All cables of a robot arm enter through an opening at the rear of its base. This part closes the opening and carries the plugs.

- The opening is 148 × 68 mm; its centre is the datum. A 1 mm gasket lies round it.
- The base has six M5 threads, at x = -84, 0 and 84 and y = ±43 mm.
- Room on the face: 204 mm wide, 55 mm above and below the datum.
- Three bought units sit side by side: power, signals and backup cells. Each has a 39 mm barrel, a 44 mm square flange and four M3 screws on a 35 mm square. All must be exchangeable from outside.
- A circuit board of 58 × 62 mm hangs 60 mm behind on M3 spacers, on a pattern of 48 × 52 mm, and must pass the opening.
- One M5 earth stud, with a 9 mm terminal inside.
- Splashed with water; 300 a year.

The part is a flat lid with many holes, so I cut it by laser from 3 mm DC01 and tap it; it needs no tooling. Powder coating, left off under the earth terminal, keeps the splashes off the steel.

At 196 × 102 mm it laps the opening by 24 mm at the ends and 17 mm above and below, which gives the gasket a broad land and room for the six 5.5 mm screw holes.

The three units stand at a pitch of 48 mm. Their flanges then clear each other by 4 mm, and 8.5 mm of steel stays between the 39.5 mm barrel holes. Their M3 screws go into threads in the panel itself, six pitches deep in 3 mm, so no nuts are needed behind and each unit comes off from outside.

The board's four spacer holes lie just above and below the flanges, centred on the opening. The earth stud's hole sits at x = 48, y = 27.5 mm, which leaves 5 mm to the nearest barrel hole.

The part in FreeCAD (millimetres):

```python
"""Connector panel. The origin is the opening's centre, on the panel's inner face; z points out of the base and y down."""

import FreeCAD as App
import Part
from FreeCAD import Vector

CLEARANCE = {3: 3.4, 4: 4.5, 5: 5.5, 6: 6.6, 8: 9, 10: 11, 12: 13.5, 16: 18}
PANEL = 3
PANEL_SIZE = (196, 102)
CORNER_RADIUS = 6
PANEL_UNITS = (48, 0, -48)
UNIT_BARREL = 39
UNIT_HOLES = 35
BOARD_HOLES = [(x, y) for x in (-24, 24) for y in (-26, 26)]
PANEL_SCREWS = [(x, y) for x in (-84, 0, 84) for y in (-43, 43)]
UNIT_SCREWS = [(x + dx, dy) for x in PANEL_UNITS for dx in (-UNIT_HOLES / 2, UNIT_HOLES / 2) for dy in (-UNIT_HOLES / 2, UNIT_HOLES / 2)]
EARTH_SPOT = (48, 27.5)


def drilled(diameter, spots):
    return [Part.makeCylinder(diameter / 2, PANEL + 2, Vector(x, y, -1)) for x, y in spots]


PANEL_HOLES = [
    *drilled(CLEARANCE[5], PANEL_SCREWS),
    *drilled(CLEARANCE[3], BOARD_HOLES),
    *drilled(CLEARANCE[5], [EARTH_SPOT]),
    *drilled(3, UNIT_SCREWS),  # tapped M3, at the thread's full diameter
    *drilled(UNIT_BARREL + 0.5, [(x, 0) for x in PANEL_UNITS]),
]

width, height = PANEL_SIZE
piece = Part.makeBox(width, height, PANEL, Vector(-width / 2, -height / 2, 0))
corners = [e for e in piece.Edges if abs(e.BoundBox.ZLength - PANEL) < 0.01]
piece = piece.makeFillet(CORNER_RADIUS, corners)

result = piece.cut(PANEL_HOLES)
Part.show(result)
```
